Two neighbouring AA cells must be joined in series at one end of a toy's cell holder, by one sprung contact.
- Datum: the holder's wall, midway between the cells. Their axes are 14.5 mm apart.
- Depending on make, a cell's end lies 5.3 to 6.6 mm from the wall. A moulded stop ends its travel after about 3 mm of spring movement.
- Press each cell with 1 to 3 N over that range, plus end or minus end.
- A fixed finger in the middle holds strip up to 7.8 mm wide, pushed in from the side; its gap will follow your thickness.
- Walls stand 13.95 mm to one side of the middle and 14.4 mm to the other.
- Current 0.12 A in play, 0.85 A stalled.
- It must survive many cell changes. 40,000 a year.

One strip does it all: a flat foot on the wall, folded back over itself at each end into a leaf that presses on a cell. At 40,000 a year a stamping and folding die suits it, and there is no joint between the two springs.

The force must stay low over a 1.3 mm spread of cell lengths, so the spring has to be soft. Stainless spring steel 301, 0.15 mm thick and 7.6 mm wide, gives an estimated 1 to 3 N, still to be measured. Free, the crest stands 7.3 mm from the wall. The shortest cell presses it by 0.7 mm and the longest by 2 mm, and the stop comes before the leaf takes a set. The program draws the strip free, and the die must leave each fold at the drawn 145° after springback. Folded to 163°, about as a cell presses it, the crest would stand only 5.7 mm from the wall and miss the shortest cell by 0.9 mm.

The fold has a 1.8 mm inner radius, twelve times the thickness, so it adds spring length without cracking. The crest is rounded at 0.9 mm and its tip turns down, so cells slide over it. Nickel plating keeps the contact resistance low.

CAD program (FreeCAD, mm):

```python
"""Bridge contact, drawn free, as its die must leave it: the crests stand 7.3 high, and cells press them to between 6.6 and 5.3."""

from math import cos, radians, sin, tan

import FreeCAD as App
import Part
from FreeCAD import Vector

CELL_PITCH = 14.5
STRIP_T = 0.15
STRIP_W = 7.6
STRIP_R = 0.9
FOLD_R, FOLD_X, FOLD_ANGLE, LEAF_L, CREST_ANGLE, LEAF_TIP = 1.8, 4.7, 145, 6.9, 70, 2  # the fold's angle is the free one


def polar(r, angle, centre=(0, 0)):
    return centre[0] + r * cos(radians(angle)), centre[1] + r * sin(radians(angle))


def both_ways(half):
    return [*((-x, z, r) for x, z, r in reversed(half)), *half]


def leaf(x):
    """A spring for the cell at x, as it stands free: folded back over its foot to a crest that the cell will press down."""
    setback = (FOLD_R + STRIP_T / 2) * tan(radians(FOLD_ANGLE / 2))
    fold = x + FOLD_X + setback, 0
    crest = polar(setback + LEAF_L, FOLD_ANGLE, fold)
    return [(*fold, FOLD_R), (*crest, STRIP_R), (*polar(LEAF_TIP, FOLD_ANGLE + CREST_ANGLE, crest), 0)]


def bridge_line():
    return both_ways(leaf(CELL_PITCH / 2))


def strip_side(points, radii, d):
    """One side of the strip, d outward from its middle line, whose bends all turn left: its edges and its two ends."""
    ways = [(b - a).normalize() for a, b in zip(points, points[1:])]
    start, end = (p + Vector(w.z, 0, -w.x) * d for p, w in ((points[0], ways[0]), (points[-1], ways[-1])))
    edges = []
    last = start
    for p, r, u, v in zip(points[1:-1], radii, ways, ways[1:]):
        half_turn = u.getAngle(v) / 2
        setback = r * tan(half_turn)
        inward = (v - u).normalize()
        centre = p + inward * (r / cos(half_turn))
        scale = (r + d) / r
        a = centre + (p - u * setback - centre) * scale
        b = centre + (p + v * setback - centre) * scale
        edges.append(Part.LineSegment(last, a).toShape())
        edges.append(Part.Arc(a, centre - inward * (r + d), b).toShape())
        last = b
    edges.append(Part.LineSegment(last, end).toShape())
    return edges, start, end


line = bridge_line()
thickness = STRIP_T

points = [Vector(x, -STRIP_W / 2, z + thickness / 2) for x, z, _ in line]
radii = [r + thickness / 2 for *_, r in line[1:-1]]
outer, outer_start, outer_end = strip_side(points, radii, thickness / 2)
inner, inner_start, inner_end = strip_side(points, radii, -thickness / 2)
start_tip = Part.LineSegment(inner_start, outer_start).toShape()
end_tip = Part.LineSegment(outer_end, inner_end).toShape()
profile = Part.Face(Part.Wire([*outer, end_tip, *reversed(inner), start_tip]))

result = profile.extrude(Vector(0, STRIP_W, 0))
Part.show(result)
```
